- One half of a joint between a drone's landing leg and the bar that ties the two legs together. A counterpart closes it from the other side.
- Datum where the two tube axes cross: x along the bar, y up, z out of the plane of the tubes.
- Leg: 28 mm tube, running through, its top leaning 6.75° toward the bar.
- Bar: 18 mm tube, starting at x 17, with a 4.3 mm cross hole at x 47 along z.
- Load: the full aircraft, 900 N, landing on one leg that leans 7°. That puts about 110 N along the bar.
- Mud, stubble, spray chemicals, daily rinsing.
- Four per aircraft, 120,000 a year.

Two tubes of different size meet at an odd angle. A moulding holds both bores in one piece, with no welding on thin tube, and it comes off with a hexagon key and a spanner. Glass-filled nylon is stiff enough to clamp with.

The shell is 3 mm thick round both tubes and grips 55 mm of the leg. It stops 0.4 mm short of the middle plane, so the screws squeeze the tubes before the halves can meet.

Two M4 screws sit in a web close to the leg, above and below the bar. A third goes through the bar itself and stops it pulling out. Its hole bears on about 5 mm of nylon outside the bar in each half, so 110 N gives 55 / (4 x 5) = 2.8 MPa.

There are no screws on the far side of the leg. The grip there relies on the stiffness of the shell.

The model, in CadQuery:

```python
"""Tee clamp."""

import math
import cadquery as cq

LEG_D = 28
LEG_LEAN = 7
CROSSBAR_D = 18
TEE_WALL, TEE_HEIGHT, TEE_REACH, TEE_SCREWS = 3, 56, 58, [(25, 19, 4.5), (20, -23, 4.5), (47, 0, 14)]  # x, y, height of the seat
TEE_GAP = 0.4  # the halves stop short of each other, so that the screws squeeze leg and crossbar


def tee_sleeves(wall):
    """Round the leg and the crossbar."""
    leg = (
        cq.Workplane("XZ")
        .circle(LEG_D / 2 + wall)
        .extrude(TEE_HEIGHT / 2, both=True)
        .rotate((0, 0, 0), (0, 0, 1), -6.75)  # the leg's lean, as seen square to the clamp
    )
    bar = cq.Workplane("YZ").circle(CROSSBAR_D / 2 + wall).extrude(TEE_REACH)
    return leg.union(bar)


def make_tee_clamp():
    half, lean = TEE_HEIGHT / 2 - 0.5, math.tan(math.radians(LEG_LEAN))

    outline = (
        cq.Sketch()
        .polygon([(5, -half - 1), (23, -half - 3), (42, 0), (29, half - 2), (5, half), (5, -half - 1)])
        .vertices("not(<X or >X)")
        .fillet(5)
    )
    flange = cq.Workplane("XY").placeSketch(outline).extrude(TEE_SCREWS[0][2], taper=2)
    boss = cq.Workplane("XY").center(*TEE_SCREWS[2][:2]).circle(11 / 2).extrude(TEE_SCREWS[2][2], taper=2)
    envelope = (
        cq.Workplane("XY", origin=(0, 0, TEE_GAP))
        .polyline([(x, s * half - x * lean) for x, s in ((-30, -1), (TEE_REACH - 0.5, -1), (TEE_REACH - 0.5, 1), (-30, 1))])
        .close()
        .extrude(30 - TEE_GAP, taper=1.5)
    )
    screws = (
        cq.Workplane("XY")
        .pushPoints([(x, y) for x, y, _ in TEE_SCREWS])
        .circle(4.6 / 2)
        .extrude(15, taper=0.6)
    )

    return (
        tee_sleeves(TEE_WALL)
        .union(flange)
        .union(boss)
        .intersect(envelope)
        .cut(tee_sleeves(0))
        .cut(screws)
    )


result = make_tee_clamp()
```
